Everything that a scrap grab weighs and holds, 93 kN, hangs about once a minute from one shackle over the middle of its lid, a steel plate 30 mm thick and bolted down on a 940 mm circle. The shackle has a 50 mm bolt, a jaw of 74 mm, eyes 106 mm across and 149 mm of inside length above the bolt, of which the crane's link takes 45 mm; a boss, 80 mm outside and 68 mm long, is to be welded into the part to carry the bolt. The shackle must swing freely in the rain and dirt of a scrapyard, and 40 of these parts are made a year.

I flame cut this from 60 mm S355 plate, bore its hole to 80.3 mm, since a flame cut that deep can't keep the boss's gap of 0.15 mm all round, and weld it upright on the lid. That thickness leaves 7 mm to each leg of the shackle, while the longer boss fills most of the jaw.

The hole's centre is 65 mm above the lid, so the shackle's eyes, 53 mm in radius, pass about 12 mm over it. The crown has a radius of 78 mm. The shackle is open to 174 mm above the bolt's axis, so at least 51 mm remain between crown and link.

Over the boss the crown is 37.8 mm thick. Two shear planes there bear 93,000 / (2 × 37.8 × 60) = 21 MPa. The flanks run out to a foot 520 mm long, which spreads the pull over more than half the width of the lid's bolt circle.

CAD program (CadQuery, mm):

```python
"""Lifting lug, drawn lying down: the origin is on the hole's axis, y points up, and the lid's top is at y = -65."""

import math
import cadquery as cq

WELD_GAP = 0.15
LIFT_T = 60
LIFT_BASE = 520
LIFT_R = 78
LIFT_H = 65
LIFT_BOSS_D = 80


def sin(degrees):
    return math.sin(math.radians(degrees))


def cos(degrees):
    return math.cos(math.radians(degrees))


def polar(length, degrees):
    return (length * cos(degrees), length * sin(degrees))


def heading(v):
    return math.degrees(math.atan2(v[1], v[0]))


def touching(point, radius, side):
    """Where a line from point touches a circle about the origin; side 1 is anticlockwise from the point."""
    return polar(radius, heading(point) + side * math.degrees(math.acos(radius / math.hypot(*point))))


feet = [(side * LIFT_BASE / 2, 10 - LIFT_H) for side in (1, -1)]
right, left = touching(feet[0], LIFT_R, 1), touching(feet[1], LIFT_R, -1)
lug = (
    cq.Workplane("XY")
    .polyline([left, feet[1], (-LIFT_BASE / 2, -LIFT_H), (LIFT_BASE / 2, -LIFT_H), feet[0], right])
    .threePointArc((0, LIFT_R), left)
    .close()
    .moveTo(0, 0)
    .circle(LIFT_BOSS_D / 2 + WELD_GAP)
    .extrude(LIFT_T)
)

result = lug
```
